Seven screw heads sit at the bottom of a bore in a robot arm's aluminium hub, and the bore needs a cover. Datum is the hub's outer face, 84 across. The bore is 75, opening to 76.5 at the face over a 20° taper 2 deep, and is free of obstacles for 40 mm. The room behind is vented, so no pressure builds up.

The cover swings with the arm at up to 720°/s and must stay put, keep dust out, and come off without special tools when the screws need checking. It may stand no more than 10 mm out from the face, to clear the forearm rods. The hall runs from 10 to 40 °C. 60 a year.

No screws are needed if a rubber ring does the holding. I turn the cap from acetal disc in two chuckings; sixty a year would never repay a mould.

A spigot of 74.8 goes 8 mm into the bore. Acetal grows more than aluminium, about 0.13 mm over 20 K at this size, and the 0.2 of play covers it. The groove is 71.5 across and 2.5 wide, for an O-ring of 2 mm section. In the 75 bore the ring has 1.75 mm, a squeeze of 12 per cent, enough to grip and still slide in by hand with grease. The groove starts 2.5 from the face, beyond the taper.

The rim is 80 across and 3 thick. Its edges are chamfered by 1, so that a blade gets under it. Hollowing the spigot to 67 takes out weight.

CAD program (OpenSCAD, mm):

```openscad
// Hub cap.

$fn = 180;

hub_bore = 75;
hub_cap_d = 80;
hub_cap_t = 3;
hub_cap_bore = 67;
hub_cap_spigot = 8;
hub_cap_play = 0.2;
hub_cap_edge = 1;
cap_groove_d = 71.5;
cap_groove_z = [2.5, 5];

spigot = hub_bore - hub_cap_play;

module cap() {
    rotate_extrude()
        polygon([
            [0, -hub_cap_t],
            // a blade gets under the rim
            [hub_cap_d / 2 - hub_cap_edge, -hub_cap_t],
            [hub_cap_d / 2, -hub_cap_t + hub_cap_edge],
            [hub_cap_d / 2, -hub_cap_edge],
            [hub_cap_d / 2 - hub_cap_edge, 0],
            // spigot, with its groove
            [spigot / 2, 0],
            [spigot / 2, cap_groove_z[0]],
            [cap_groove_d / 2, cap_groove_z[0]],
            [cap_groove_d / 2, cap_groove_z[1]],
            [spigot / 2, cap_groove_z[1]],
            [spigot / 2, hub_cap_spigot - hub_cap_edge],
            [spigot / 2 - hub_cap_edge, hub_cap_spigot],
            // bore
            [hub_cap_bore / 2, hub_cap_spigot],
            [hub_cap_bore / 2, 0],
            [0, 0]
        ]);
}

cap();
```
